We need a seal for the point where a 7 mm round cable leaves a motor's terminal cap. It must keep water out to IP67 and stop a pull on the cable from reaching the terminals. Sizes in mm, from the cable's axis and the cap's outer face.

1. The cap's wall is 2.9 thick. Its slot is round above the cable, radius 4.3, with sides that widen by 2° each downwards to an open foot.
2. The cap is lowered over the cable and this part. Once closed, a flat gasket lies 6.25 below the axis.
3. A cable tie 2.5 wide will be tightened inside the cap; the cable's jacket may reach 8 inwards.
4. Up to 105 °C; 60,000 a year.

The slot is open below, so a round grommet would leave gaps at its foot and could turn. This bush fills the whole slot. It is round above, has 2° sides and ends in a flat foot that presses on the gasket.

It is moulded in nitrile rubber, parted along its axis round a core pin. The neck's radius is 4.45 mm, 0.15 mm more than the slot's. The bore is 6.5 mm, so it grips the 7 mm cable.

A flange on each side of the wall stops it sliding: 1.4 mm thick outside and 0.7 mm inside. Behind the inner one a thin tail runs 4 mm further along the cable. The tie closes on it and clamps rubber and jacket together, so a pull goes into the cap's wall. A short cone supports the cable outside.

The model, in FreeCAD:

```python
"""Power bush."""

import math
import FreeCAD as App
import Part
from FreeCAD import Vector

FRAME = 80
PAD_W = 34
CAP_GAP = 1.15
CAP_DRAFT = 2
POWER_END = 15.2
POWER_BULGE = 1.2
POWER_WALL = 1.9
POWER_LEAD_D, POWER_LEAD_H = 7, 7.4
BUSH_WALL, BUSH_SQUEEZE, BUSH_LIP = 0.95, 0.15, 0.7
LEAD_GRIP = 0.5  # the bore is this much under the lead
BUSH_TAIL = (0.7, 4)  # inside the cap, under the cable tie: how far it stands out beyond the lead's radius (its moulded wall is 0.95), and its length


def tan(degrees):
    return math.tan(math.radians(degrees))


def polar(radius, degrees):
    return radius * math.cos(math.radians(degrees)), radius * math.sin(math.radians(degrees))


def half_section(points):
    """A face of (r, z) points to revolve about z."""
    corners = [Vector(r, 0, z) for r, z in points]
    return Part.Face(Part.makePolygon(corners + corners[:1]))


POWER_FRONT = PAD_W / 2
POWER_SLOT_R = POWER_LEAD_D / 2 + BUSH_WALL - BUSH_SQUEEZE
POWER_BUSH_WALL = POWER_FRONT - POWER_END + POWER_WALL - POWER_BULGE + 0.4


def arch(radius, drop):
    """Round over a lead, with drafted sides down to a flat foot that far under it."""
    side, rise = polar(radius, CAP_DRAFT)
    foot = side + (drop + rise) * tan(CAP_DRAFT)
    right, left = Vector(side, -rise, 0), Vector(-side, -rise, 0)
    sides = Part.makePolygon([right, Vector(foot, drop, 0), Vector(-foot, drop, 0), left])
    top = Part.Arc(left, Vector(0, -radius, 0), right).toShape()
    return Part.Face(Part.Wire(sides.Edges + [top]))


def make_bush(lead, height, wall, outside):
    """A rubber bush for a lead at that height; its flat foot presses on the gasket and keeps it from turning.

    z = 0 lies on the cap's outer face, and the cap's wall is that thick; z runs outward along the lead's axis, and y points down.
    outside is its round shape along the lead, as (r, z).
    """
    bore, neck, drop = (lead - LEAD_GRIP) / 2, lead / 2 + BUSH_WALL, height - CAP_GAP
    bush = arch(neck, drop).extrude(Vector(0, 0, -wall))
    inner_lip = arch(neck + 0.6, drop).translated(Vector(0, 0, -wall)).extrude(Vector(0, 0, -BUSH_LIP))
    outer_lip = arch(neck + 1, drop).extrude(Vector(0, 0, 2 * BUSH_LIP))
    section = half_section([(0, outside[0][1]), *outside, (0, outside[-1][1])])
    sleeve = section.revolve(Vector(0, 0, 0), Vector(0, 0, 1), 360)
    bush = bush.multiFuse([inner_lip, outer_lip, sleeve]).removeSplitter()
    return bush.cut(Part.makeCylinder(bore, FRAME, Vector(0, 0, -FRAME / 2))).removeSplitter()


POWER_JACKET_END = -POWER_BUSH_WALL - BUSH_LIP - BUSH_TAIL[1]

tail = POWER_LEAD_D / 2 + BUSH_TAIL[0]

result = make_bush(POWER_LEAD_D, POWER_LEAD_H, POWER_BUSH_WALL, [(tail, POWER_JACKET_END), (tail, 0), (POWER_SLOT_R + 1, 2 * BUSH_LIP), (tail, 4)])
Part.show(result)
```
